A robot's driver boards and switchgear need a lid that a technician can lift off without unplugging any cable. The boards stand on a flat plate, 364 × 180 mm. Taking the plate's centre and top face as datum, four hexagon pillars, 7 mm across flats and 50 mm high with M4 threads on top, stand at x = ±173.5, y = ±60.5 mm. The wiring rises to 47 mm. About ten cables, up to 6 mm thick, come down from above around (1, 50), where a rubber edging will protect them. A radio receiver, 74 × 58 mm, is glued on top at (-111, -24), and its lead goes down to a board with the other cables. One motor cable is tied to a mount that is glued on top at (153, 47). The load deck begins 113 mm up, and cables have to cross in between. The place is dry and indoors; 100 lids are needed a year.

A shallow box with four folded walls does this without tooling. I cut it from 2 mm DC01, which folds well, and powder-coat it.

It measures 364 × 138 mm outside and rests on the pillars, fixed through four 4.5 mm holes. The edges of these holes lie only 2.25 mm from the start of the bends, where 2 mm sheet wants about 4 mm, and folding would draw them oval. So I have them drilled after folding and before coating, not cut in the flat sheet. The inside bend radius of 2 mm keeps the folds clear of the pillars' corners. The walls are 51.7 mm high over all and stop 0.3 mm above the plate, so the lid seats on its pillars and not on its edges. The walls end short of each other at the corners, so no welding is needed there.

The cables enter through an 84 × 20 mm slot in the top. From it an 8 mm slit runs to the nearest long side and right down that wall. A 6 mm cable slips out through it and stays plugged in. But as things stand the lid doesn't come away: the glued receiver and the tied motor cable hold it by their leads. So I ask the designer of the wiring to put the receiver on with hook-and-loop tape instead of glue, and the 6 mm cable into a tie that can be reopened. The tape raises the receiver by about 3 mm, for which there is room under the deck, and the lid is flat at both places and needs no change. With both undone, the lid lifts off and every plug stays in. The top is 52 mm above the plate, which leaves 61 mm for cables under the deck.

The model, in CadQuery:

```python
"""Housing cover. Drawn upside down, as it lies on the brake: z = 0 is its top face, and y runs opposite to the plate's."""

import math

import cadquery as cq

CLEAR = {2: 2.2, 3: 3.4, 4: 4.5, 5: 5.5, 6: 6.6, 8: 9}
HOUSING_L = 364
HOUSING_W = 138
COVER_T, COVER_BEND, COVER_GAP, PILLAR_H = 2, 2, 0.3, 50
PILLAR_IN = 8.5
COVER_H = PILLAR_H + COVER_T - COVER_GAP
PILLARS = [(x * (HOUSING_L / 2 - PILLAR_IN), y * (HOUSING_W / 2 - PILLAR_IN)) for x in (-1, 1) for y in (-1, 1)]
ENTRY_AT = (1, 50)
ENTRY_L = 84
ENTRY_W = 20
SLIT_X, SLIT_W = -10, 8  # the cables slip out here and stay plugged in


def folded_wall(reach, length, height, thickness, radius):
    """A wall and its bend, on the +x side; its outer face lies at x = reach, the floor toward -x."""
    outer = radius + thickness
    x = reach - outer
    s = math.sqrt(0.5)
    return (
        cq.Workplane("XZ")
        .moveTo(x, 0)
        .threePointArc((x + outer * s, outer - outer * s), (reach, outer))
        .lineTo(reach, height)
        .lineTo(reach - thickness, height)
        .lineTo(reach - thickness, outer)
        .threePointArc((x + radius * s, outer - radius * s), (x, thickness))
        .close()
        .extrude(length / 2, both=True)
    )


bend = COVER_BEND + COVER_T
cover = (
    cq.Workplane("XY")
    .rect(HOUSING_L - 2 * bend, HOUSING_W - 2 * bend)
    .moveTo(ENTRY_AT[0], -ENTRY_AT[1])
    .slot2D(ENTRY_L, ENTRY_W)
    .extrude(COVER_T)
)
for turn, reach, length in ((0, HOUSING_L, HOUSING_W), (90, HOUSING_W, HOUSING_L), (180, HOUSING_L, HOUSING_W), (270, HOUSING_W, HOUSING_L)):
    wall = folded_wall(reach / 2, length - 2 * bend, COVER_H, COVER_T, COVER_BEND)
    cover = cover.union(wall.rotate((0, 0, 0), (0, 0, 1), turn))

slit = (
    cq.Workplane("XY")
    .box(SLIT_W, HOUSING_W / 2, COVER_H, centered=(True, False, False))
    .translate((SLIT_X, -ENTRY_AT[1] - HOUSING_W / 2, 0))
)
cover = cover.cut(slit)

# drilled after folding; so near the bends, holes cut in the flat would be drawn oval
holes = cq.Workplane("XY").pushPoints(PILLARS).circle(CLEAR[4] / 2).extrude(COVER_T)
result = cover.cut(holes)
```
